- Thumb lever on one handle of pruning shears. Three settings: part-open stop (0°), locked shut (18° clockwise), free to open wide (34° anticlockwise).
- Datum: the axis of its screw; z = 0 is the boss under it. The screw has a 5 mm shoulder, 2.3 mm long.
- The shears' pivot is at (13.3, 16.7). A steel tooth turns about it, at z = −0.1 to 1.8. Part-open, its 1.3 mm rounded end is centred at (4.0, 7.5); shutting takes it 32.5° clockwise. Behind that end a flat from (5.5, 6.4) to (6.8, 7.0) bears on the lever when locked. Ahead of the tooth, its plate has a rim that reaches as far out: an arc of 8 mm radius about (7.6, 13.7). Both places are for part-open too.
- The tooth presses with about 65 N part-open and 100 N locked, where a squeezed rubber bumper between the handles adds to the 100 N.
- A 3 mm ball, 5.5 mm out at 210°, pushes up with 11 N and should hold each setting.
- A curved track in the handle can limit the swing: radius 7 mm, 3.2 mm wide, its centreline from 124.4° to 171.6°. Its floor is at z = −3.2 and the handle's face round it at z = −1.3, so it is 1.9 mm deep.
- Gloved thumb, rain, sap. 50,000 a year.

Three settings, a stop and a thumb pad in one small lever would mean several operations on a stamping. Pressed and sintered steel gives them together. It is hardened to 38 HRC for the tooth's knocks, then tumbled and blackened.

The body is 2 mm thick, which leaves 0.3 mm of play on the shoulder; the ball takes that up. The step and the nose both aim the tooth's push close to the screw. Part-open it still passes 1.9 mm beside it and turns the lever clockwise with 65 N × 1.9 mm, about 120 N·mm. The ball resists with only 11 N × tan 30° × 5.5 mm = 35 N·mm, so without friction the lever gives 1.9°, until the inner side of its nose rests on the plate's rim. The tooth stays on the step, and the ball brings the lever back when the handles are squeezed. In the locked setting the nose has passed dead centre.

Three dimples, 3.4 mm across and 0.8 mm deep, match the settings. The furthest neighbours are 34° apart, or 3.2 mm, so the dimples meet and the ball finds no rest between them.

A 2.6 mm peg at 140° runs in the track and ends the swing at both sides. The pad lies about 6 to 17 mm from the screw and rises 2.4 mm above the body, so a gloved thumb finds it.

CAD program (OpenSCAD, mm):

```openscad
// Catch. z = 0 is its underside, 0.3 above the boss. CATCH_AT is measured from the shears' pivot,
// and BOSS_TOP, CATCH_Z and STOP_END from the plane on which the blades slide.

$fn = 96;
eps = 0.01;
ARC_STEP = 2;  // degrees per facet of the outlines

function polar(radius, angle) = radius * [cos(angle), sin(angle)];

CATCH_ON = 18;  // the catch's swing to lock, 3 past dead centre,
CATCH_OFF = 34;  // and back to the large opening
CATCH_T = 2;
BOSS_TOP = 7.3;
CATCH_AT = [-13.3, -16.7];
CATCH_STEP = [[4.5, 4.8, 1.2], [3.4, 7.9, -1.5]];  // about its screw, near which
CATCH_NOSE = [[-1.3, 11.2, 0.8], [-2.2, 9.3, 1.9]];  // both aim the load
CATCH_FLANK = [-CATCH_AT[0], -CATCH_AT[1], -14.7];  // clears the tooth's sweep
CATCH_TAIL = [-12.4, -6.3];
CATCH = [[0, 0, 5], each CATCH_STEP, CATCH_FLANK, each CATCH_NOSE, [each CATCH_TAIL, 4]];
THUMB = [[each CATCH_TAIL, 3], [-7.3, -4.9, 2.2], [-9.4, -4.2, 3.9], [-9.7, -2.1, 2.2]];
THUMB_WALL = 1.2;
THUMB_CROWN = 1.2;
THUMB_LAND = 0.2;  // the crown ends in a narrow land
CROWN_TAPER = 30;
CROWN_FILLET = 1.8;
STOP_R = 7;  // peg under the catch
STOP_ANGLE = 140;
STOP_D = 2.6;
STOP_END = 4.6;
CATCH_PLAY = 0.3;  // over its boss; the detent's spring takes it up
CATCH_Z = BOSS_TOP + CATCH_PLAY;
SHOULDER_HOLE = 5.1;
DETENT_R = 5.5;
DETENT_ANGLE = 210;
DIMPLE_D = 3.4;  // the dimples meet, so the ball finds no rest between them
DIMPLE_DEPTH = 0.8;
DIMPLE_SLOPE = 30;

// Direction of the belt's straight run from circle a to circle b.
function way(a, b) =
    let (d = [b[0] - a[0], b[1] - a[1]])
    atan2(d[1], d[0]) + asin((a[2] - b[2]) / norm(d));

// The outline of a taut belt round the circles; it passes those of negative radius on their other side.
module belt(circles) {
    n = len(circles);
    polygon([
        for (i = [0 : n - 1])
            let (
                c = circles[i],
                from = way(circles[(i + n - 1) % n], c),
                to = way(c, circles[(i + 1) % n]),
                left = ((to - from) % 360 + 360) % 360,
                turn = c[2] > 0 ? left : left - 360,
                steps = ceil(abs(turn) / ARC_STEP)
            )
            for (k = [0 : steps])
                [c[0], c[1]] + polar(c[2], from - 90 + turn * k / steps)
    ]);
}

// Tapered, with a rounded top edge: a stack of ever smaller belts.
module crown() {
    arc_inset = THUMB_CROWN * tan(CROWN_TAPER) + CROWN_FILLET * tan((90 - CROWN_TAPER) / 2);
    arc_z = THUMB_CROWN - CROWN_FILLET;
    steps = 20;
    profile = [  // inset and height
        [0, 0],
        for (k = [0 : steps])
            let (a = CROWN_TAPER + (90 - CROWN_TAPER) * k / steps)
            [arc_inset - CROWN_FILLET * cos(a), arc_z + CROWN_FILLET * sin(a)]
    ];
    hull()
        for (p = profile)
            translate([0, 0, CATCH_T + THUMB_WALL + p[1] - eps])
                linear_extrude(eps)
                    belt([for (c = THUMB) [c[0], c[1], c[2] - THUMB_LAND - p[0]]]);
}

module stop() {
    translate([each polar(STOP_R, STOP_ANGLE), STOP_END - CATCH_Z])
        cylinder(d = STOP_D, h = CATCH_Z - STOP_END + eps);
}

module dimple() {
    translate([0, 0, -eps])
        cylinder(
            r1 = DIMPLE_D / 2 + eps / tan(DIMPLE_SLOPE),
            r2 = DIMPLE_D / 2 - DIMPLE_DEPTH / tan(DIMPLE_SLOPE),
            h = DIMPLE_DEPTH + eps
        );
}

module catch() {
    difference() {
        union() {
            linear_extrude(CATCH_T) belt(CATCH);
            linear_extrude(CATCH_T + THUMB_WALL) belt(THUMB);
            crown();
            stop();
        }

        for (swing = [CATCH_ON, 0, -CATCH_OFF])
            translate(polar(DETENT_R, DETENT_ANGLE + swing))
                dimple();

        translate([0, 0, -eps])
            cylinder(d = SHOULDER_HOLE, h = CATCH_T + 2 * eps);
    }
}

catch();
```
